This is the leg that carries a rear wheel of our vineyard rover. It runs down and back at 45° from a PVC solvent-weld elbow to a printed motor holder. Take the holder's shoulder as zero. The stop in the elbow's socket is at 528 mm; the socket is 26 mm deep with a 40.1 mm bore. From the shoulder a 35 mm spigot, 28 mm long, rises into the leg, with four ribs that measure 36 mm across. Beside it, on the outboard side, stands a key 3.8 mm wide and 4.5 mm high, which sets the wheel's direction.

Worst case, with one rear wheel carrying all the rear load in a skid turn, the leg bends by 30 N m at the elbow's mouth. It lives outdoors in sun and rain. We need 40 a year.

The elbow decides the material: a PVC pipe can be cemented straight into it, where aluminium would need a clamp or a glue joint between unlike materials. I use standard 40 mm pressure pipe, sawn to 528 mm so that it meets both stops.

The 1.9 mm wall leaves a 36.2 mm bore, which takes the spigot and its ribs. A 3 mm wall would leave 34 mm and wouldn't go over a 35 mm spigot. The thin wall is strong enough: its section modulus is about 2,070 mm³, so 30 N m gives 14.5 MPa against about 50 for PVC.

The only feature is a slot for the key at the lower end, in the outboard wall, 4 mm wide and 5 mm deep. That leaves 0.2 mm across the key and 0.5 mm over it, so the pipe seats on the shoulder. The slot sits by the wheel, where the bending is small.

CAD program (CadQuery, mm):

```python
"""Long leg."""

import cadquery as cq

PIPE_D, PIPE_WALL = 40, 1.9
SLOT_W = 4
SLOT_L = 5
LONG_LEG = 528


def pipe(length, thickness=PIPE_WALL):
    return (
        cq.Workplane("XY")
        .circle(PIPE_D / 2)
        .circle(PIPE_D / 2 - thickness)
        .extrude(length)
    )


HOLDER_SLOT = [(0, 1)]
length = LONG_LEG
slots = HOLDER_SLOT

part = pipe(length)
for z, wall in slots:
    part = part.cut(
        cq.Workplane("XY")
        .box(PIPE_D / 2, SLOT_W, 2 * SLOT_L)
        .translate((wall * PIPE_D / 2, 0, z))
    )

result = part
```
